Inside a 25.6 V battery pack, a management board sits over eight lithium cells. The part between them must keep the board off live metal and lead hot gas away if a cell vents.

- The board is 150 × 44 × 12 mm, its four upright edges rounded to a radius of 3 mm. Its underside belongs 10 mm above the cell tops, centred on the row of cells; pegs in the pack's cover hold it down from above.
- The cells stand in a row at 34 mm pitch, with their burst vents on the row's middle line. The board lies along the row, over four of the vents.
- Busbars run along both sides, with their inner edges 26.5 mm from the middle line.
- Gas must be able to leave at both ends of the board.
- The material near the cells must not feed a fire.
- One per pack, 2,000 a year.

Insulation and flame resistance point to a V0 grade of PC-ABS, and the tray shape to injection moulding.

I build it as a low bridge. Two walls 8 mm high stand on the cells, 46 mm apart, under a 2 mm floor, which puts the board at its 10 mm. The space below is a duct of 46 × 8 = 368 mm², open at both ends, so gas from the four covered vents flows along the row instead of against the board.

The outside is 50 mm wide, 25 mm from the middle line, and so clears the busbars by 1.5 mm.

On top, a rim 3 mm high surrounds the board with 0.3 mm of play. It only has to locate the board, as the cover's pegs hold it down, so the carrier needs no clips or screws. The rim opens upward and the walls taper downward, each by 1° for release.

The model, in FreeCAD:

```python
"""Board carrier."""

import math
import FreeCAD as App
import Part
from FreeCAD import Vector

SIDES = (-1, 1)
BMS = (150, 44, 12)
VENT_WAY, CARRIER_T = (46, 8), 2  # the duct over the cells' burst vents, under the management board


def outline(x0, x1, y0, y1, z, r=0):
    """A closed wire of lines and corner arcs across z."""
    if not r:
        return Part.makePolygon([Vector(x0, y0, z), Vector(x1, y0, z), Vector(x1, y1, z), Vector(x0, y1, z), Vector(x0, y0, z)])
    arcs = []
    for x, y, start in ((x1 - r, y0 + r, -90), (x1 - r, y1 - r, 0), (x0 + r, y1 - r, 90), (x0 + r, y0 + r, 180)):
        angles = [math.radians(start + a) for a in (0, 45, 90)]
        arcs.append([Vector(x + r * math.cos(a), y + r * math.sin(a), z) for a in angles])
    edges = []
    for arc, following in zip(arcs, arcs[1:] + arcs[:1]):
        edges.append(Part.Arc(*arc).toShape())
        edges.append(Part.LineSegment(arc[2], following[0]).toShape())
    return Part.Wire(edges)


def block(x0, x1, y0, y1, z0, z1, r=0, draft=0):
    """A block from z0 to z1 that narrows on the way by its draft."""
    by = abs(z1 - z0) * math.tan(math.radians(draft))
    return Part.makeLoft([
        outline(x0, x1, y0, y1, z0, r),
        outline(x0 + by, x1 - by, y0 + by, y1 - by, z1, r and r - by),
    ], True, True)


(wide, high), t, half = VENT_WAY, CARRIER_T, BMS[0] / 2 + 0.3

# insulates the management board from the cells, and leads the gas of a vent out at both ends
carrier = block(-half - t, half + t, -wide / 2 - t, wide / 2 + t, high, high + t + 3, 2, 1)
carrier = carrier.cut(block(-half, half, -BMS[1] / 2 - 0.3, BMS[1] / 2 + 0.3, high + t, high + t + 3, 2, -1))
walls = []
for s in SIDES:
    y0, y1 = sorted((s * wide / 2, s * (wide / 2 + t)))
    walls.append(block(-half, half, y0, y1, high, 0, draft=1))
carrier = carrier.multiFuse(walls).removeSplitter()

result = carrier
Part.show(result)
```
